Round a router's spindle, a sprung foot slides up and down on two 8 mm rods and holds the sheet. This part guides the rods. Datum: x from the tool axis, y forward from the head's mounting face, z up from the part's underside.

- Spindle: x ±29, out to y 58, with its corners rounded to 3. The part is put on from the front with the spindle in place.
- Rods: x ±52, y 37. Each runs in two ball bushes, 15 × 24 long.
- Mounting face: M5 threads, 12 deep, at x ±38, z 19 and 41.
- A plate is screwed on below, with M4 holes at (±38, 29) and (±52, 58). It shuts in the bushes.
- Clamp collars, 18 across, rest on top and carry the hanging foot.
- Side force on the foot is up to 35 N, 74 below the part.

Both rods must slide freely together, in chip dust. Quantity 200 a year.

Two rods on one foot jam unless their bores are parallel. So one U-shaped piece holds both, milled from a 6061 block with both seats bored in one set-up, then anodised.

It is 128 wide, 70 deep and 51 high. The opening is 62 wide, 2 clear of the spindle on each side, and an 8 mm bridge closes it 4 in front of the spindle. The inner corners have a 10.5 radius, so a stout cutter can reach through the full height. The spindle's rounded corners clear them by 1.

Each seat is 48.2 deep from below, for two bushes and 0.2 of play. Above it a 2.8 lip with a 9 mm hole keeps the bushes in and carries the collar. The hole leaves 0.5 round the rod and has no wiper, so chip dust reaches the bushes. Open-ended bushes would clog, so all four are the kind with seals at both ends, in the same 8 × 15 × 24 size. The side force puts about 35 × 110 / 24 ≈ 160 N on the two lower bushes together.

The M5 screws sit 30 deep in counterbores, so 50 mm screws reach the face. That leaves 2.2 of wall to the bush seats.

The part in OpenSCAD (millimetres):

```openscad
/*
Foot guide. Goes round the spindle. Each rod of the pressure foot runs in two ball bushes, between a lip and the plate below.

Here y starts 18 behind the head's mounting face, so it is 18 more than in the brief; x and z are the same.
*/

$fn = 96;
eps = 0.01;

SLIDE_T = 12;
SUPPORT_T = 12;
SLIDE_REAR = SUPPORT_T / 2;
SLIDE_FRONT = SLIDE_REAR + SLIDE_T;
SPINDLE = 58;
SPINDLE_Y = SLIDE_FRONT + SPINDLE / 2;
PORT_PLATE_SCREW_AT = [[38, 47], [52, 76]];
GUIDE_HALF = 64;
GUIDE_HEIGHT = 51;
GUIDE_GAP = 31;
GUIDE_BRIDGE = [80, 88];
GUIDE_R = 10.5;
GUIDE_SCREW_X = 38;
GUIDE_SCREW_Z = [19, 41];
GUIDE_SCREW_SINK = 30;
FOOT_ROD_D = 8;
FOOT_ROD_X = 52;
FOOT_ROD_Y = 8;
// ball bush 8 x 15 x 24, with seals at both ends against chip dust
FOOT_BUSH_D = 15;
FOOT_BUSH_LENGTH = 24;
FOOT_BUSH_PLAY = 0.2;
PITCH = 0.7;        // M4
CLEAR = 5.5;        // M5
COUNTERBORE = 9.5;  // M5
BOTH = [-1, 1];

LEAD_IN = 0.5;
GUIDE_SEAT = 2 * FOOT_BUSH_LENGTH + FOOT_BUSH_PLAY;
OUTER_R = 6;
EDGE_R = 1;

// Points of an arc from angle a to angle b.
function arc(centre, r, a, b, steps = 24) =
    [for (i = [0 : steps]) let (t = a + (b - a) * i / steps) centre + r * [cos(t), sin(t)]];

// An outline from its right half.
function symmetric(half) =
    concat(half, [for (i = [len(half) - 1 : -1 : 0]) [-half[i][0], half[i][1]]]);

// A blind tapped hole, upwards from z = 0.
module tapped(m, depth) {
    core = m - PITCH;
    drilled = depth + 2 * PITCH;
    rotate_extrude()
        polygon([
            [0, -eps], [m / 2, -eps], [m / 2, depth], [core / 2, depth],
            [core / 2, drilled], [0, drilled + core / 2 / tan(59)]
        ]);
}

// A counterbored through hole, upwards from z = 0.
module counterbored(depth, head) {
    translate([0, 0, -eps]) {
        cylinder(d = CLEAR, h = depth + 2 * eps);
        cylinder(d = COUNTERBORE, h = head + eps);
    }
}

module guide_outline() {
    inside = GUIDE_BRIDGE[0];
    front = GUIDE_BRIDGE[1];
    polygon(symmetric(concat(
        arc([GUIDE_HALF - OUTER_R, front - OUTER_R], OUTER_R, 90, 0),
        arc([GUIDE_HALF - EDGE_R, SLIDE_FRONT + EDGE_R], EDGE_R, 0, -90),
        arc([GUIDE_GAP + EDGE_R, SLIDE_FRONT + EDGE_R], EDGE_R, 270, 180),
        arc([GUIDE_GAP - GUIDE_R, inside - GUIDE_R], GUIDE_R, 0, 90)
    )));
}

// The seat of two ball bushes, with its lead-in, and the rod's hole through the lip.
module rod_bore() {
    r = FOOT_BUSH_D / 2;
    rotate_extrude()
        polygon([
            [0, -eps], [r + LEAD_IN, -eps], [r + LEAD_IN, 0],
            [r, LEAD_IN], [r, GUIDE_SEAT], [0, GUIDE_SEAT]
        ]);
    translate([0, 0, -eps])
        cylinder(d = FOOT_ROD_D + 1, h = GUIDE_HEIGHT + 2 * eps);
}

module guide() {
    difference() {
        linear_extrude(GUIDE_HEIGHT) guide_outline();

        for (side = BOTH) {
            translate([side * FOOT_ROD_X, SPINDLE_Y + FOOT_ROD_Y, 0])
                rod_bore();

            for (z = GUIDE_SCREW_Z)
                translate([side * GUIDE_SCREW_X, GUIDE_BRIDGE[1], z])
                    rotate([90, 0, 0])
                        counterbored(GUIDE_BRIDGE[1] - SLIDE_FRONT, GUIDE_SCREW_SINK);

            for (p = PORT_PLATE_SCREW_AT)
                translate([side * p[0], p[1], 0])
                    tapped(4, 8.5);
        }
    }
}

guide();
```
